To keep a grilling basket shut, this piece slides along the two 3 mm wire legs of its handle and over a sprung, round-ended tongue of the lid, also 3 mm wire, that lies above them. The legs are 28 mm wide overall at their widest and 26.4 mm where the piece locks; there the tongue is 26 mm wide overall and pushes up with about 16 N when its axes are held 5.6 mm above the legs'. The cook moves it with a glove or tongs, near the fire, and it must never come off the handle, which has a grip 12 mm thick behind it; it is coated before use, and 200,000 are made a year.

A closed link can't drop off the legs, and at 11.2 mm high inside it can't pass the grip. The tongue's push acts across its sliding direction, so the push can't open it. It is an oblong of 1.8 mm S355 wire, bent round a former and butt welded on a long side, where the joint is easy to dress smooth.

Inside it measures 28.4 × 11.2 mm. The width leaves 0.2 mm a side over the widest part of the legs, enough for the coat without much rattle. The height, with the full-round ends, sets how far tongue and legs can spread: the wires bear in the curves with their axes 5.6 mm apart, which gives the 16 N. The curves also centre the loop on the legs.

Each end carries 8 N, at most about 2.5 mm inside the wire's centre line. That gives 8 × 2.5 / 0.57 mm³ = 35 MPa, so the thin wire is strong enough.

The model, in FreeCAD:

```python
"""Locking loop."""

import FreeCAD as App
import Part
from FreeCAD import Vector

FRAME_D = 3
LOOP_D = 1.8
LEG_Y = 12.5
LOOP_HEIGHT = 13
LOOP_PLAY = 0.2  # a side, where the legs are widest
LOOP_Y = LEG_Y + (FRAME_D + LOOP_D) / 2 + LOOP_PLAY

r = LOOP_HEIGHT / 2
y = LOOP_Y - r
d = LOOP_D

circle = Part.makeCircle(d / 2, Vector(0, -y, r), Vector(0, 1, 0))
section = Part.Face(Part.Wire(circle))

straight = section.extrude(Vector(0, 2 * y, 0))
bend = section.revolve(Vector(0, -y, 0), Vector(1, 0, 0), 180)

# the other half of the loop is the same, turned about X
other_straight = straight.rotated(Vector(0, 0, 0), Vector(1, 0, 0), 180)
other_bend = bend.rotated(Vector(0, 0, 0), Vector(1, 0, 0), 180)

wire = straight.multiFuse([bend, other_straight, other_bend])

result = wire
Part.show(result)
```
